To know where a wheel unit points, we count its swivel with an encoder that must turn six times as fast as the unit. You are designing the large gear, which stays still on the lift cylinder while the encoder's small plastic pinion rolls round it. The two axes are 126 mm apart. The pinion will be cut to suit your teeth. The gear's seat on the cylinder is 198.1 mm in diameter and ends at a small shoulder 303 mm above the floor; the gear comes on from below. The turning housing reaches up to 290 mm, and the sensor bridge starts at 315 mm. The torque is only the encoder's friction. An error of a quarter of a degree is acceptable. Eighty a year.

A six-to-one ratio at 126 mm fixes the pitch diameters at 216 and 36 mm, so the real choice is tooth size. Module 2 gives 108 and 18 teeth. Module 3 would leave the pinion 12 teeth, badly undercut, while finer teeth would tolerate less error in the centre distance.

The root circle is 211 mm, which leaves a 6.5 mm rim round the 198 mm bore. The 0.1 mm press fit holds the ring without a key, since there is almost no torque.

It is 10 mm wide and sits against the shoulder, 3 mm clear of the housing. Each gear's teeth are thinned by 0.15 mm. Together that is 0.3 mm of play at a radius of 108 mm, or 0.16°.

C45 tube is turned, hobbed and ground in the bore. Against a plastic pinion the teeth need no hardening.

The model, in CadQuery:

```python
"""Swivel ring gear. z = 0 is its lower face, 293 mm above the floor."""

import math
import cadquery as cq


def polar(r, angle):
    return r * math.cos(math.radians(angle)), r * math.sin(math.radians(angle))


BACKLASH = 0.15  # of each gear
RING_MODULE = 2
RING_TEETH = 108
RING_W = 10
GEAR_SEAT = 198


def gear_outline(module, teeth):
    """Involute teeth of 20 degrees, the first on +x."""
    pitch = module * teeth / 2
    base, tip, root = pitch * math.cos(math.radians(20)), pitch + module, pitch - 1.25 * module
    involute = lambda r: math.tan(a := math.acos(base / r)) - a
    half = lambda r: math.degrees((math.pi * module / 2 - BACKLASH) / (2 * pitch) + involute(pitch) - involute(r))
    step = 360 / teeth
    flank = [root, (root + tip) / 2, tip]
    outline = cq.Workplane("XY").moveTo(*polar(root, -half(root)))
    for k in range(teeth):
        rise, fall = ([polar(r, k * step + s * half(r)) for r in flank] for s in (-1, 1))
        following = polar(root, (k + 1) * step - half(root))
        outline = (
            outline.threePointArc(rise[1], rise[2])
            .threePointArc(polar(tip, k * step), fall[2])
            .threePointArc(fall[1], fall[0])
            .threePointArc(polar(root, (k + 0.5) * step), following)
        )
    return outline.close()


ring = (
    gear_outline(RING_MODULE, RING_TEETH)
    .moveTo(0, 0)
    .circle(GEAR_SEAT / 2)
    .extrude(RING_W)
)

result = ring
```
